One end of an adjustable brake strut has to straddle a 4 mm shoe web with a 2.5 mm handbrake lever lying against it, and screw into a turning nut without turning itself. Taking the nut's nose, 11.4 mm across, as datum, the nut is tapped M8 × 1 for 15.5 mm and then bored 8.5 mm; the edges of web and lever bear 29.7 mm in front of the nose with the strut at its shortest, and this distance must be able to grow by 9 mm. The lever pushes with 2 kN, up to 2 mm off the axis, and there is room for 25 mm beyond the bearing edges and 22 mm to either side. Expect 200 °C, water and road salt, and 200,000 pieces a year.

The head must be wide and flat while the other end is round, so bar of 23MnB4 is flattened in forging dies. The slot is then cut square, and shank and thread are turned last. Zinc protects it.

The head is about 19 mm wide and 5 mm thick, with rounded edges and 5° of draft. Ramps lead up to a 13 mm collar and an 11 mm shank, whose shoulder stops on the nut's nose. Between a long straight prong and a short hooked one the slot leaves a straight passage of 7.0 mm for 6.5 mm of plates, which also keeps the rod from turning.

The thread ends 22 mm from the shoulder. After 9 mm of growth 11.9 mm is still engaged, just under 1.5 diameters; 2 kN then presses the thread's flanks with only 13 MPa, so this is enough. A 6.6 mm neck, 2 mm long, gives the thread a run-out. It is the weakest section: 58 MPa direct and 142 MPa from the offset, 200 MPa in all, so the rod is not hardened.

CAD program (CadQuery, mm):

```python
"""Fork rod."""

import cadquery as cq

NUT_D = 13
EDGE = 0.3
COLLAR_D = 14.5
THREAD_D = 8
THREAD_L, RELIEF_D, RELIEF_L = 22, 6.6, 2
SHANK_D, SHANK_L = 11, 9.5
ROD_T, RAMP_X, RAMP_STEP, RAMP_END, ROD_SLOT_X = 5, -17.5, 0.2, -11.5, -29.7
ROD_ROWS = [(-SHANK_L, 13.1, 13), (-14, 13.8, 12.2), (-19, 16.2, 9.4), (-24, 18.6, 7.2), (-30, 19.4, 6.2), (-36, 19.2, 6), (-42, 18.6, 6)]  # x, width, height
ROD_FORK = [(0, -11, 0), (-41, -11, 0), (-41, -4.2, 1), (ROD_SLOT_X - 1, -2.6, 2), (ROD_SLOT_X - 1, 2.5, 2),
            (-39.2, 2.5, 1.2), (-39.2, 8, 2), (-36, 11, 0), (0, 11, 0)]  # x, y, radius
ROD_SLOT = [(-42, -5.3, 0), (ROD_SLOT_X, -3.4, 2), (ROD_SLOT_X, 4.9, 1.6), (-32.5, 4.9, 2), (-36.6, 3.3, 2.5),
            (-38.9, 5, 2), (-40, 8, 0), (-42, 8, 0)]  # for the shoe's web and the handbrake lever
DRAFT = 5


def outline(corners):
    """A sketch through corners (x, y, radius)."""
    points = [corner[:2] for corner in corners]
    sketch = cq.Sketch().polygon(points + points[:1])
    for x, y, radius in corners:
        if radius:
            sketch = sketch.reset().vertices(cq.selectors.NearestToPointSelector((x, y, 0))).fillet(radius)
    return sketch.reset()


def both_sides(half):
    """The corners of an outline that is symmetric about x."""
    return half + [(x, -y, radius) for x, y, radius in reversed(half)]


def rod_head():
    """As forged, with stock in its slot."""
    rows = [cq.Workplane("YZ", origin=(x, 0, 0)).slot2D(width, height).val() for x, width, height in ROD_ROWS]
    head = cq.Workplane(obj=cq.Solid.makeLoft(rows))
    flats = (  # flats and ramps
        cq.Workplane("XZ", origin=(0, NUT_D, 0))
        .placeSketch(outline(both_sides([(ROD_ROWS[-1][0], ROD_T / 2, 0), (RAMP_X - 4 * RAMP_STEP, ROD_T / 2, 0), (RAMP_X - 3 * RAMP_STEP, ROD_T / 2 + RAMP_STEP, 0),
                                         (RAMP_X, ROD_T / 2 + RAMP_STEP, 1.5), (RAMP_END, COLLAR_D / 2 - EDGE, 0), (0, COLLAR_D / 2, 0)])))
        .extrude(2 * NUT_D)
    )
    fork = (
        cq.Workplane("XY")
        .placeSketch(outline(ROD_FORK))
        .extrude(COLLAR_D / 2 - 0.5, taper=DRAFT)
        .mirror("XY", union=True)
    )
    return head.intersect(flats).intersect(fork)


crest, root = THREAD_D / 2, RELIEF_D / 2
slot = cq.Workplane("XY").placeSketch(outline(ROD_SLOT)).extrude(ROD_T, both=True)
shank = (
    cq.Workplane("XY")
    .polyline([(-SHANK_L, 0), (THREAD_L, 0), (THREAD_L, root), (THREAD_L - crest + root, crest), (RELIEF_L + crest - root, crest), (RELIEF_L, root),
               (0, root), (0, SHANK_D / 2 - EDGE), (-EDGE, SHANK_D / 2), (-SHANK_L, SHANK_D / 2)])
    .close()
    .revolve(360, (0, 0, 0), (1, 0, 0))
)

result = rod_head().cut(slot).union(shank)
```
